Two sprung castors steady the drive end of a walk-behind pallet truck, one on each side. This part carries one of them. Positions are from the bulkhead's rear face, the truck's centreline and the top of the castor's plate.

- Castor: axis 158 mm behind, 250 out. Four M10 screws come from below, 105 apart lengthways and 80 across. Its spring housing, 62 in diameter, rises 121 above its plate.
- Load: up to 2.85 kN upward on the spring, 3.9 kN once the spring is at its stop.
- Joined to: the bulkhead; a lengthwise web 12 thick, centred 156 out, which stands on the part; a skirt with inner faces 269 behind and 346 out and an inner corner radius of 74.
- An M16 cap screw 20 behind and 265 out, 165 higher, must be reached from below.
- 50 a year, left and right.

The castor pushes up in the middle of a bay with walls around it, so a flat plate welded to bulkhead, web and skirt is enough. I laser-cut it from 12 mm S355. The plate takes the M10 threads itself: the screws go about 11 mm deep, and no nuts are needed in the closed space above.

A 64 mm hole lets the spring housing through with 1 mm all round. The inner edge lies 140 mm from the centreline, 10 past the web's inner face, which leaves a ledge for a fillet weld. The rear outer corner has a radius of 74 to follow the skirt. A 26 mm hole under the M16 screw lets the driver reach it.

Nothing is countersunk or bent, so the same plate turned over serves the other side.

CAD program (CadQuery, mm):

```python
"""Castor shelf. x runs rearward from 482 in front of the bulkhead's rear face, y outward from the centreline; z = 0 is the middle of the thickness, 6 above the top of the castor's plate."""

import cadquery as cq

REAR_X, SKIRT_HALF, SKIRT_R, SKIRT_T = 757, 352, 80, 6
BULKHEAD_X = 470
BULKHEAD_T = 12
DECK_FRONT = BULKHEAD_X + BULKHEAD_T
WEB_Y = 156
CASTOR_AT = (640, 250)
CASTOR_HOLES = (105, 80)
SHELF_T = 12
CASTOR_TUBE = 62
GUIDE_AT = (502, 265)


rear, side, inner = REAR_X - SKIRT_T, SKIRT_HALF - SKIRT_T, WEB_Y - 16
plate = (
    cq.Workplane("XY")
    .box(rear - DECK_FRONT, side - inner, SHELF_T, centered=(False, False, True))
    .translate((DECK_FRONT, inner, 0))
    .edges("|Z and >X and >Y")
    .fillet(SKIRT_R - SKIRT_T)
    .edges("|Z and <X and >Y")
    .fillet(10)
)
plate = (
    plate.faces(">Z")
    .workplane(origin=(*CASTOR_AT, 0))
    .rarray(*CASTOR_HOLES, 2, 2)
    .hole(10)
)
plate = (
    plate.faces(">Z")
    .workplane(origin=(0, 0, 0))
    .pushPoints([CASTOR_AT])
    .hole(CASTOR_TUBE + 2)
    .pushPoints([(GUIDE_AT[0] + 1, GUIDE_AT[1])])
    .hole(26)  # lets the driver reach the M16 screw
)

result = plate
```
